- Dark front window of a ball-shaped camera head. It hides the electronics, passes 850 nm light and lets a status light glow through.
- Origin at the ball's centre, z along the lens. The outside continues a 72 mm sphere.
- Front shell: round seat of 20.15 radius with a ledge at z 28. Inside it is a collar of 18.4 radius, narrowing to 18.3 where it ends at z 23. At 270° two ribs leave a gap of 4.3 mm.
- Lens surround: 14.8 mm nose on the axis, its shoulder pushed forward by foam against z 33.2.
- Microphone: at radius 13, 153°. Its rubber boot presses forward on a face at z 30.4 and needs a 1 mm sound hole.
- Must go on by hand without tools or glue, one way only.
- 100,000 a year, indoor use.

Polycarbonate can be tinted to look black and still pass 850 nm, and it is tough enough for snap arms. The window is moulded in a polished cavity, with the gate at the rim. Four slides form the backs of the arms.

It is a cap 1.6 mm thick and 40 mm across, with 0.15 mm round it in the seat. The 15 mm bore takes the surround's nose, and a flat at z 33.2 its shoulder.

Four arms reach through the collar. Their barbs are straight and the collar is round, so the corners of the wide ones must bend in by 0.67 mm to pass. With a 1.05 mm root and 5.15 mm of free length the strain is 1.5 × 1.05 × 0.67 / 5.15² = 4 %, near the limit for an arm that is bent once. That limit is for a rounded root. The outer root is in tension as the arm bends in, and polycarbonate would crack from a sharp corner there, so each arm has a 0.5 mm radius, about half the root's thickness. Below the rim it would foul the collar's upper edge, so it lies in a recess in the rim's underside, 0.5 mm deep and 1 mm wider than the arm. The recess is open at the rim's edge, so that the slide still draws outward. Between the recesses the rim bears on the ledge. Foam and boot then push the window forward and take up the 0.15 mm of play at the barbs.

Three arms are 5 mm wide and one is 4 mm. Only that one enters the gap, so the window cannot go on a quarter or half turn out. With the gap alone it could still go on wrongly in between: turned by about 20° to 70°, all four arms would miss the ribs and snap in, and the sound hole would miss the microphone. So four curved walls stand under the rim between the arms, from radius 17.1 to 18.1 and down to z 25. The ribs' tops are at z 27 and reach in to about radius 17.2. At each of those turns a wall lands on a rib: the window stands 2 mm proud there, and the arms on that side cannot catch. Turned rightly, the walls clear the ribs by 2 mm.

The model, in CadQuery:

```python
"""Window."""

import math
import cadquery as cq

BALL_R = 36
WINDOW_R = 20
SURROUND_R = 7.5
PINHOLE_R, PINHOLE_ANGLE, PINHOLE_D = 13, 153, 1
PLATE = 1.6
RIB = 1.1
DRAFT = 0.75  # ribs and seats; round posts take one degree
SLOPE, POST_SLOPE = math.tan(math.radians(DRAFT)), math.tan(math.radians(1))
FIT = 0.1
LEDGE_Z = 28
CATCH_Z = 23
CATCH_PLAY = 0.15
CLIP_R, CLIP_T, CLIP_W, KEY_CLIP_W, BARB, BARB_H = 18, 0.95, 5, 4, 0.8, 1.5
CLIP_ROOT_R = 0.5  # at the arms' outer roots, sunk into the rim to clear the shell's collar
KEY_WALL_R, KEY_WALL_Z, KEY_WALL_ANGLES = 17.6, 25, (20, 70)  # between the arms; turned wrongly, they land on the shell's ribs
SURROUND_SEAT_Z = 33.2
BOOT_D = 5.8
BOOT_SEAT_Z = 30.4


def polar(r, angle):
    return r * math.cos(math.radians(angle)), r * math.sin(math.radians(angle))


def leg(hypotenuse, other):
    return math.sqrt(hypotenuse**2 - other**2)


PINHOLE = polar(PINHOLE_R, PINHOLE_ANGLE)


def post(d, length, slope=POST_SLOPE):
    """A drafted post, d across at its tip on z = 0, with its root at z = length."""
    return (
        cq.Workplane("XZ")
        .polyline([(0, 0), (d / 2, 0), (d / 2 + abs(length) * slope, length), (0, length)])
        .close()
        .revolve(360, (0, 0, 0), (0, 1, 0))
    )


def rib(x0, x1, y0, y1, tip, root):
    """A drafted rib, of these sizes at its tip."""
    grow = 2 * abs(root - tip) * SLOPE
    return (
        cq.Workplane("XY", origin=((x0 + x1) / 2, (y0 + y1) / 2, tip))
        .rect(abs(x1 - x0), abs(y1 - y0))
        .workplane(offset=root - tip)
        .rect(abs(x1 - x0) + grow, abs(y1 - y0) + grow)
        .loft(ruled=True)
    )


def clip(width):
    """A snap arm of the window, standing at +x."""
    catch, root = CATCH_Z - CATCH_PLAY, LEDGE_Z + 2
    dx, dz = polar(CLIP_ROOT_R, 135)
    return (
        cq.Workplane("XZ")
        .polyline([
            (CLIP_R + CLIP_ROOT_R, LEDGE_Z + CLIP_ROOT_R),
            (CLIP_R, root),
            (CLIP_R - CLIP_T - FIT, root),
            (CLIP_R - CLIP_T, catch - BARB_H),
            (CLIP_R - FIT, catch - BARB_H),
            (CLIP_R + BARB, catch - 0.2),
            (CLIP_R + BARB, catch),
            (CLIP_R, catch),
            (CLIP_R, LEDGE_Z),
        ])
        .threePointArc(
            (CLIP_R + CLIP_ROOT_R + dx, LEDGE_Z + dz),
            (CLIP_R + CLIP_ROOT_R, LEDGE_Z + CLIP_ROOT_R),
        )  # the root's radius, on the side in tension
        .close()
        .extrude(width, both=True)
        .intersect(rib(CLIP_R - 2, CLIP_R + 2, -width / 2, width / 2, catch - BARB_H, root))
    )


def arc_slot(plane, width):
    """The outline of a key wall, width across, drawn on a workplane."""
    start, end = KEY_WALL_ANGLES
    middle, half = (start + end) / 2, width / 2
    (sx, sy), (ex, ey) = polar(KEY_WALL_R, start), polar(KEY_WALL_R, end)
    (sdx, sdy), (edx, edy) = polar(half, start - 90), polar(half, end + 90)
    outer, inner = KEY_WALL_R + half, KEY_WALL_R - half
    return (
        plane.moveTo(*polar(outer, start))
        .threePointArc(polar(outer, middle), polar(outer, end))
        .threePointArc((ex + edx, ey + edy), polar(inner, end))
        .threePointArc(polar(inner, middle), polar(inner, start))
        .threePointArc((sx + sdx, sy + sdy), polar(outer, start))
        .close()
    )


inner = BALL_R - PLATE
rim, bore, heel = (WINDOW_R, leg(BALL_R, WINDOW_R)), (SURROUND_R, leg(BALL_R, SURROUND_R)), (CLIP_R - 0.3, leg(inner, CLIP_R - 0.3))
collar = (leg(inner, SURROUND_SEAT_Z), SURROUND_SEAT_Z)
window = (
    cq.Workplane("XZ")
    .moveTo(*rim)
    .threePointArc((PINHOLE_R, leg(BALL_R, PINHOLE_R)), bore)
    .lineTo(SURROUND_R, SURROUND_SEAT_Z)
    .lineTo(*collar)
    .threePointArc((PINHOLE_R, leg(inner, PINHOLE_R)), heel)
    .lineTo(CLIP_R - 0.2, LEDGE_Z)
    .lineTo(WINDOW_R, LEDGE_Z)
    .close()
    .revolve(360, (0, 0, 0), (0, 1, 0))
)

for angle, width in ((0, CLIP_W), (90, CLIP_W), (180, CLIP_W), (270, KEY_CLIP_W)):
    # recess for the root's radius, open at the rim's edge
    recess = cq.Workplane("XY", origin=(CLIP_R - 1, 0, LEDGE_Z)).box(4, width + 1, 2 * CLIP_ROOT_R, centered=(False, True, True))
    window = window.cut(recess.rotate((0, 0, 0), (0, 0, 1), angle))
    window = window.union(clip(width).rotate((0, 0, 0), (0, 0, 1), angle))

# walls that let the window on one way only
wall_h = LEDGE_Z + 2 - KEY_WALL_Z
wall_tip = arc_slot(cq.Workplane("XY", origin=(0, 0, KEY_WALL_Z)), RIB - 2 * wall_h * SLOPE)
wall = arc_slot(wall_tip.workplane(offset=wall_h), RIB).loft(ruled=True)
for angle in (0, 90, 180, 270):
    window = window.union(wall.rotate((0, 0, 0), (0, 0, 1), angle))

# pad for the microphone's boot
seat = (*PINHOLE, BOOT_SEAT_Z)
window = window.union(post(BOOT_D - 2 * RIB, 2.4).translate(seat))
pinhole = cq.Solid.makeCone(PINHOLE_D / 2 + 0.2, PINHOLE_D / 2 - FIT, 5, cq.Vector(*seat), cq.Vector(0, 0, 1))
window = window.cut(cq.Workplane(obj=pinhole))

result = window
```
